A robot arm's link from shoulder to elbow. Datum: shoulder axis along y, left positive; parallel elbow axis at z 614; mm.
- Reducer outputs, faces y −98, spigots 4 deep: shoulder 128, M10 on 100; elbow 110, M8 on 86. Threes at 26° pitch about +z and ±120°.
- Reducer cases, fixed to the neighbours, reach y −86 (183, 159 across), −92 (150, 130).
- Shoulder housing's round end: radius 106, to y −72.
- Elbow housing sweeps radius 180 to y −72, stop collars 159 to −80.
- Stop pins, 28 across at y −90, strike (x, z) (82, 134), (95, 505), (−74, 537): 32 kN.
- A 63 mm buffer lands 145 from the shoulder axis, 30° behind the centre line, y −116: 53 kN once.
- 22 mm cable bundle along y −144; M6 clips (4, −131, 189), (21, −131, 424).
- Hub covers, y −125: four M4 on 138 and 118.
- Reducer grease drains through an M6 plug on each axis, under the covers.
- Earth M5 (−26, −128, 428); 4 mm zero pins (0, −73, 120), (0, −82, 513).
- Bending 1,400, twist 1,220 N m. Yearly: 1,000.

Every kilogram here loads the shoulder, so the arm is A356, heat-treated to T6. The cables must pass through it, which makes it a hollow box, and a sand core forms that.

I check the closed section for twist first. At the waist it is 116 x 90 mm with 8 mm walls, 14 on the outer side. The shear there is 1,218,000 / (2 x 8,500 x 8) = 9 MPa. The cables need a way in and out, and that is where a box is weakest. I put both 84 mm windows in the 14 mm wall, leave 180 mm closed between them, and round their waist ends at R40.

The buffer needs a flat landing, because a drafted cast skin would push it sideways. A boss behind the root is milled in a plane through the shoulder axis, with an R12 corner, and the wall behind it thickens. Both reducer seats open to the same side, so one clamping keeps their axes parallel.

The part in build123d (millimetres):

```python
"""Lower arm."""

import math
from bisect import bisect
from collections import namedtuple
from functools import cache
from itertools import accumulate
from types import SimpleNamespace as Sizes
from build123d import *

ARM_L = 614
STOCK = 3
DRAFT = 1.5
LEAD_IN = 0.5
PITCH = {3: 0.5, 4: 0.7, 5: 0.8, 6: 1, 8: 1.25, 10: 1.5, 12: 1.75, 20: 1.5}  # M20 is the fine thread of a cable gland
CLEAR = {3: 3.4, 4: 4.5, 5: 5.5, 6: 6.6, 8: 9, 10: 11, 16: 18}
HEAD = {3: 5.5, 4: 7, 5: 8.5, 6: 10, 8: 13, 10: 16}  # ISO 4762
DOWEL = Sizes(d=4, l=10, hole=6, zone=0.02, hardened_zone=0.025)  # ISO 2338 m6, half in each piece; the zones are the position tolerances of its holes
DRILL_POINT = 140
RV = Sizes(chamber_z=30, gear_z=41, gear_w=8, case_z=50, seat_z=62, pilot=4, pins=40, module=1, crank=12, ring_z=55)
BIG_RV = Sizes(flange=183, spigot=150, chamber=134, carrier=128, flange_z=84, front_z=98, out_z=104, pcd=168, bolt=8, bolts=16, bolt_l=35,
               out_pcd=100, out_bolt=10, out_bolt_l=30, out_wall=15, crank_r=36)
MID_RV = Sizes(flange=159, spigot=130, chamber=124, carrier=110, flange_z=80, front_z=92, out_z=98, pcd=145, bolt=6, bolts=16, bolt_l=30,
               out_pcd=86, out_bolt=8, out_bolt_l=30, out_wall=17, crank_r=31.5)
CHEEK = Sizes(r=106, back=-72, edge=10, motor_y=6, web=14, toe=-46, blend=30, cove=12)  # the shoulder housing; used here are its radius and the y of its motor face
ARM = Sizes(inner=-75, outer=-125, parting=-110, low_r=101, top_r=88, wall=8, relief_r=158, relief_y=-82, cover_t=1.5, cover_lap=14, cover_screws=4, eye=44, washer_sink=1)
ARM_ROWS = [(*row, ARM.inner - 4, 5, ARM.parting) for row in (
    (40, -86, 84, -123), (85, -83, 77, -140), (130, -76, 69, -163), (190, -69, 63, -170), (300, -59, 57, -169),
    (390, -56, 65, -170), (470, -56, 80, -170), (525, -60, 81, -150), (585, -66, 74, -123))]
ARM_ROOM = (125, 500)  # z from and to
ARM_WINDOW = Sizes(w=84, floor=-126, wall=14, hub_r=16, waist_r=40, spans=[(60, 217), (566, 397)])
ARM_CLIPS = [(24, 182, 200), (0, 427, 9)]  # x, z and heading from upright
HARNESS_Y = -144  # plane of the harness bows at the shoulder (J2) and the elbow (J3)
ELBOW = Sizes(r=87, back=-72, rim=44, well=148, right=-58, left=36, edge=16, blend=5, wall=7, barrel_r=56, seam_r=62, rear=84, seam=235, pad_z=264)
CLIP = Sizes(w=15, t=2, base=28, arm=22, small=8)  # rubber-lined P-clips, by their bores
STRIKER = Sizes(angle=30, r=145, y=-116, d=64, back=50, l=30, root=105, corner=12, ramp=((-46, 124), (-66, 190)))  # the angle counts back from the arm's centre line


def polar(r, angle):
    return r * math.cos(math.radians(angle)), r * math.sin(math.radians(angle))


def circle_of(d, count, start=0):
    """Points evenly spaced on a bolt circle."""
    return [polar(d / 2, start + k * 360 / count) for k in range(count)]


def facing(way, x=0, y=0, z=0):
    """The plane through a point that looks along way. Its own axes are (y, z) for +X, (x, z) for -Y and (x, y) for +Z; the opposite ways turn the second round."""
    normal = [int(way[0] + "1") * (way[1] == name) for name in "XYZ"]
    return Plane((x, y, z), x_dir=(0, 1, 0) if way[1] == "X" else (1, 0, 0), z_dir=normal)


def behind(plane):
    return Plane(plane.origin, x_dir=plane.x_dir, z_dir=-plane.z_dir)


def outline(corners, on=Plane.XY):
    """A polygon through (u, v) or (u, v, corner radius)."""
    with BuildSketch(on) as sketch:
        with BuildLine():
            Polyline([c[:2] for c in corners], close=True)
        make_face()
        for u, v, radius in (c for c in corners if len(c) == 3):
            fillet(sketch.vertices().sort_by_distance((u, v, 0))[0], radius)
    return sketch.sketch


def oblong(w, h, r, on=Plane.XY):
    with BuildSketch(on) as sketch:
        RectangleRounded(w, h, r) if r else Rectangle(w, h)
    return sketch.sketch


def spin(profile, on=Plane.XY, mode=Mode.ADD):
    """Revolves (radius, height[, corner radius]) about the plane's normal."""
    revolve(outline(profile, Plane(on.origin, x_dir=on.x_dir, z_dir=-on.y_dir)), Axis(on.origin, on.z_dir), mode=mode)


def boss(d, height, on, at=((0, 0),), mode=Mode.ADD):
    """Drafted cast bosses that end on a plane with diameter d."""
    with Locations(on), Locations([(u, v, -height / 2) for u, v in at]):
        Cone(d / 2 + lean(2 * height), d / 2, height, mode=mode)


def block(xs, ys, zs, mode=Mode.ADD):
    with Locations(tuple(sum(span) / 2 for span in (xs, ys, zs))):
        Box(*(abs(b - a) for a, b in (xs, ys, zs)), mode=mode)


def lean(height):
    return height * math.tan(math.radians(DRAFT))


def section(x, y0, y1, z0, z1, n, mid, crest):
    """A link's outline at x: y0 to y1 wide on the parting at mid, z0 to z1 high at crest. n is 2 for an ellipse and 6 for a near square."""
    edges = []
    for high in (z1 - mid, z0 - mid):
        draft, fine = lean(abs(high)), []
        for k in range(401):
            c, s = polar(1, k * 180 / 400)
            rise = abs(s) ** (2 / n) if 0 < k < 400 else 0
            half = y1 - crest if c > 0 else crest - y0
            fine.append(Vector(x, crest + (half - draft * rise) * math.copysign(abs(c) ** (2 / n), c), mid + high * rise))
        run = [0, *accumulate((b - a).length for a, b in zip(fine, fine[1:]))]
        spots = [(bisect(run, s := run[-1] * k / 16) - 1, s) for k in range(1, 16)]
        points = [fine[0], *(fine[i] + (fine[i + 1] - fine[i]) * ((s - run[i]) / (run[i + 1] - run[i])) for i, s in spots), fine[-1]]
        ways = [Vector(0, -draft, way * high).normalized() * (run[-1] / 16) for way in (1, -1)]
        edges.append(Edge.make_spline(points, ways, parameters=list(range(17)), scale=False))
    return Face(Wire(edges))


def sections(rows, on, wall=0, count=24):
    """Evenly spaced sections through rows (x, y0, y1, z0, z1, n, mid[, crest]), on curves that never overshoot them; with wall, those of the room inside."""
    rows = [(*r, (r[1] + r[2]) / 2)[:8] for r in rows]
    if wall:
        near = [(rows[max(k - 1, 0)], rows[min(k + 1, len(rows) - 1)]) for k in range(len(rows))]
        rows = [(r[0], *(r[i] + wall * math.hypot(1, (b[i] - a[i]) / (b[0] - a[0])) * (1 if i % 2 else -1) for i in range(1, 5)), *r[5:])
                for r, (a, b) in zip(rows, near)]
    steps = [math.hypot(b[0] - a[0], max(abs(v - u) for u, v in zip(a[1:5], b[1:5]))) for a, b in zip(rows, rows[1:])]
    rates = [[(v - u) / h for u, v in zip(a, b)] for a, b, h in zip(rows, rows[1:], steps)]
    slopes = [rates[0], *([2 * p * q / (p + q) if p * q > 0 else 0 for p, q in zip(a, b)] for a, b in zip(rates, rates[1:])), rates[-1]]
    faces = []
    for i in range(count):
        s, k = i * sum(steps) / (count - 1), 0
        while k < len(steps) - 1 and s > steps[k]:
            s, k = s - steps[k], k + 1
        t, h = s / steps[k], steps[k]
        faces.append(on * section(*((1 + 2 * t) * (1 - t) ** 2 * a + t * (1 - t) ** 2 * h * p + t * t * (3 - 2 * t) * b + t * t * (t - 1) * h * q
                                    for a, b, p, q in zip(rows[k], rows[k + 1], slopes[k], slopes[k + 1]))))
    return faces


Seat = namedtuple("Seat", "name on d top floor hole fit at", defaults=(0, False, ((0, 0),)))
Flat = namedtuple("Flat", "name on us vs top floor", defaults=(STOCK + 1, 0))
Holes = namedtuple("Holes", "name on at d top floor kind", defaults=("drill",))


def tap_drill(holes):
    """Diameter and floor of the hole under a thread."""
    return round(holes.d - PITCH[holes.d], 2), holes.floor - 2 * PITCH[holes.d]


def ream_drill(holes):
    return round(holes.d - (0.1 if holes.d < 5 else 0.2), 2), holes.floor - 1


def drill_tip(d):
    return d / 2 / math.tan(math.radians(DRILL_POINT / 2))


def machine(features):
    """Cuts the features out of the piece that is being built."""
    for f in features:
        if isinstance(f, Flat):
            with Locations(f.on), Locations((sum(f.us) / 2, sum(f.vs) / 2, (f.top + f.floor) / 2)):
                Box(f.us[1] - f.us[0], f.vs[1] - f.vs[0], f.top - f.floor, mode=Mode.SUBTRACT)
            continue
        r = f.d / 2
        if isinstance(f, Seat):
            profile = [*([(r + LEAD_IN, f.top), (r, f.top - LEAD_IN)] if f.fit else [(r, f.top)]), (r, f.floor), (0, f.floor)]
        elif f.kind == "tap":
            core, floor = tap_drill(f)
            profile = [(r, f.top), (r, f.floor), (core / 2, f.floor), (core / 2, floor), (0, floor - drill_tip(core))]
        elif f.kind == "ream":
            core, floor = ream_drill(f)
            profile = [(r, f.top), (r, f.floor), (core / 2, f.floor), (core / 2, floor), (0, floor - drill_tip(core))]
        else:
            profile = [(r, f.top), (r, f.floor), (0, f.floor - (f.kind != "spot") * drill_tip(f.d))]
        with Locations(f.on), Locations(list(f.at)):
            add(make_turned(((0, f.top), *profile)), mode=Mode.SUBTRACT)


def cored(skin, *rooms):
    with BuildPart() as casting:
        add(skin)
        for room in rooms:
            add(room, mode=Mode.SUBTRACT)
    return casting.part


def make_turned(profile):
    with BuildPart() as piece:
        spin(profile)
    return piece.part


def dowel_holes(name, on, at, face=0):
    return Holes(name, on, at, DOWEL.d, face, face - DOWEL.hole, "ream")


def clip_offsets(bore):
    """A P-clip's bore lies this far beside its screw and this far over the face that it is screwed to."""
    return bore / 2 + CLIP.t + 8, bore / 2 + CLIP.t


def clip_seat(centre, along, normal, bore=CLIP.arm):
    """The face under a P-clip's screw, for a bundle that passes centre along a direction."""
    plane = Plane(centre, x_dir=along, z_dir=normal)
    aside, over = clip_offsets(bore)
    return Plane(plane.from_local_coords((0, -aside, -over)), x_dir=along, z_dir=normal)


def clip_cuts(seat):
    return [Holes("clip pad", seat, [(0, 0)], 26, STOCK + 1, 0, "spot"), Holes("clip screw", seat, [(0, 0)], 6, 0, -10, "tap")]


LOW_HUB = Plane((0, CHEEK.motor_y, 0), x_dir=(0, 0, -1), z_dir=(0, -1, 0))  # the two motors' mounting faces, from which the reducers' heights count
TOP_HUB = Plane((0, 0, ARM_L), x_dir=(0, 0, -1), z_dir=(0, -1, 0))


def carrier_bolts(rv):
    """Three groups of three, between the crankshafts."""
    return [polar(rv.out_pcd / 2, group + step) for group in (60, 180, 300) for step in (-26, 0, 26)]


def carrier_cuts(face, rv, eye=0):
    """Pilot and bolt holes of the link that a reducer's carrier bears."""
    out = behind(face)
    return [Seat("carrier pilot", out, rv.carrier, RV.pilot - rv.out_z, -rv.out_z, eye, True),
            Holes("carrier bolts", out, [(u, -v) for u, v in carrier_bolts(rv)], CLEAR[rv.out_bolt], -rv.out_z, -rv.out_z - rv.out_wall - STOCK - 2)]


STRIKER_FACE = Plane(Rot(0, -STRIKER.angle, 0) * Pos(0, STRIKER.y, STRIKER.r) * Rot(0, -90, 0))  # in the lower arm's frame


def side_view(plane, u, height, *radius):
    """A corner of an outline in x and z, given along and over a slanted plane."""
    point = plane.from_local_coords((u, 0, height))
    return point.X, point.Z, *radius


ARM_HUBS = [(LOW_HUB, BIG_RV, ARM.low_r), (TOP_HUB, MID_RV, ARM.top_r)]
ARM_CLIP_SEATS = [clip_seat((x, HARNESS_Y, z), Vector(0, 0, 1).rotate(Axis.Y, angle), (0, -1, 0)) for x, z, angle in ARM_CLIPS]


def hub_recess(rv):
    return rv.out_pcd + 2 * HEAD[rv.out_bolt] - 8


def hub_cover_screws(rv):
    return circle_of(hub_recess(rv) + ARM.cover_lap, ARM.cover_screws, 45)


def hub_cuts(face, rv, r):
    out, inner, outer = behind(face), face.origin.Y - ARM.inner, face.origin.Y - ARM.outer
    return [Seat("room for the case bolts", out, rv.flange + 4, 1 - inner, -rv.flange_z - rv.bolt - 2, ARM.eye),
            Seat("room for the case", out, rv.spigot + 4, -rv.flange_z - rv.bolt - 2, RV.pilot - rv.out_z, ARM.eye),
            *carrier_cuts(face, rv, ARM.eye),
            Seat("cover face", face, hub_recess(rv) + 2 * ARM.cover_lap + 2, outer + 16, outer, hub_recess(rv) - 20),
            Seat("bolt recess", face, hub_recess(rv), outer, rv.out_z + rv.out_wall - ARM.washer_sink, ARM.eye),
            Holes("cover screws", face, hub_cover_screws(rv), 4, outer, outer - 9, "tap")]


GREASE_DRAINS = [Holes("grease drain", face, [(0, 0)], 6, rv.out_z + rv.out_wall - 2, rv.out_z - 1, "tap") for face, rv, _ in ARM_HUBS]
ARM_EARTH = facing("-Y", -26, -128, 428)
ARM_ZEROS = [dowel_holes("J2 zero pin", facing("+Y", 0, ARM.inner + 2, CHEEK.r + 14), [(0, 0)]),
             dowel_holes("J3 zero pin", facing("+Y", 0, ARM.relief_y, ARM_L - ELBOW.r - 14), [(0, 0)])]
ARM_CUTS = [*(cut for hub in ARM_HUBS for cut in hub_cuts(*hub)), *(cut for seat in ARM_CLIP_SEATS for cut in clip_cuts(seat)), *ARM_ZEROS,
            Holes("earth pad", ARM_EARTH, [(0, 0)], 20, STOCK + 1, 0, "spot"), Holes("earth screw", ARM_EARTH, [(0, 0)], 5, 0, -10, "tap")]
LUG_FLATS = [Flat("clamping lug", Plane(Pos(0, ARM.parting, z) * Rot(0, away + angle, 0) * Pos(0, 0, r - 1)), (-16, 16), (-9, ARM.inner - ARM.parting))
             for z, r, away in ((0, ARM.low_r, 180), (ARM_L, ARM.top_r, 0)) for angle in (-45, 45)]
STRIKER_CUT = [(STRIKER.d / 2 + 4, 0), (STRIKER.root - STRIKER.r, 0, STRIKER.corner), (STRIKER.root - STRIKER.r, 40)]
STRIKER_SPAN = (ARM.inner, ARM_ROWS[2][3])


@cache
def arm_skin():
    eye = ARM.eye / 2
    with BuildPart() as arm:
        loft(sections(ARM_ROWS, Plane.ZX))
        spin([(0, -ARM.inner), (ARM.relief_r + 7, -ARM.inner), (ARM.relief_r, -ARM.relief_y), (0, -ARM.relief_y)], TOP_HUB, Mode.SUBTRACT)  # the elbow swings here
        for face, rv, r in ARM_HUBS:
            inner, parting, outer = (face.origin.Y - y for y in (ARM.inner, ARM.parting, ARM.outer - STOCK))
            spin([(0, inner), (r - lean(parting - inner), inner, 2), (r, parting), (r - 1, outer, 8), (0, outer)], face)
            deep = rv.flange_z + rv.bolt - 1
            spin([(0, inner - 1), (rv.flange / 2 - 1, inner - 1), (rv.flange / 2 - 2, deep, 4), (eye + 1, deep), (eye, rv.out_z + 2, 3), (0, rv.out_z + 2)],
                 face, Mode.SUBTRACT)
            deep = rv.out_z + rv.out_wall + STOCK
            spin([(0, outer + 8), (hub_recess(rv) / 2 - STOCK, outer + 8), (hub_recess(rv) / 2 - STOCK - 1, deep, 4), (eye + 4, deep), (eye, deep - 5),
                  (0, deep - 5)], face, Mode.SUBTRACT)
        extrude(oblong(44, 20, 7, facing("+Y", 0, ARM.inner - 8, CHEEK.r + 14)), 10, taper=6)  # lug of the J2 zero pin
        rows = [(depth, -d / 2, d / 2, -d / 2, d / 2, 2, ARM.parting - STRIKER.y) for depth, d in ((-STOCK, STRIKER.d), (STRIKER.l, STRIKER.back))]
        loft(sections(rows, Plane(STRIKER_FACE.origin, x_dir=-STRIKER_FACE.z_dir, z_dir=(0, 1, 0)), count=2))  # the striker's boss, widest on the parting
    return arm.part


@cache
def arm_room():
    """The hollow that the harness runs through, with a window that runs out flat onto each hub."""
    w, half = ARM_WINDOW, ARM_WINDOW.w / 2
    rows = [(z, rear, front, outer + w.wall - ARM.wall, *rest) for z, rear, front, outer, *rest in ARM_ROWS]
    with BuildPart() as room:
        loft(sections(rows, Plane.ZX, ARM.wall))
        block((-100, 100), (-200, 0), ARM_ROOM, mode=Mode.INTERSECT)
        ramp = [*STRIKER.ramp, *((-100, z) for _, z in STRIKER.ramp[::-1])]  # the rear wall thickens behind the striker
        extrude(outline(ramp, Plane.XZ), 200, dir=(0, -1, 0), mode=Mode.SUBTRACT)
        for hub, waist in w.spans:
            corners = [(-half, hub, w.hub_r), (half, hub, w.hub_r), (half, waist, w.waist_r), (-half, waist, w.waist_r)]
            extrude(outline(corners, facing("-Y", y=w.floor)), 70, taper=DRAFT)
        for seat in (*ARM_CLIP_SEATS, ARM_EARTH):
            boss(18, 48, seat.offset(STOCK), mode=Mode.SUBTRACT)
    return room.part


inner, outer = STRIKER_SPAN
with BuildPart() as arm:
    add(cored(arm_skin(), arm_room()))
    machine(ARM_CUTS + GREASE_DRAINS + LUG_FLATS)
    corners = [side_view(STRIKER_FACE, *corner) for corner in (*STRIKER_CUT, (STRIKER_CUT[0][0], STRIKER_CUT[-1][1]))]
    extrude(outline(corners, facing("-Y", y=inner)), inner - outer, dir=(0, -1, 0), mode=Mode.SUBTRACT)

result = arm.part
```
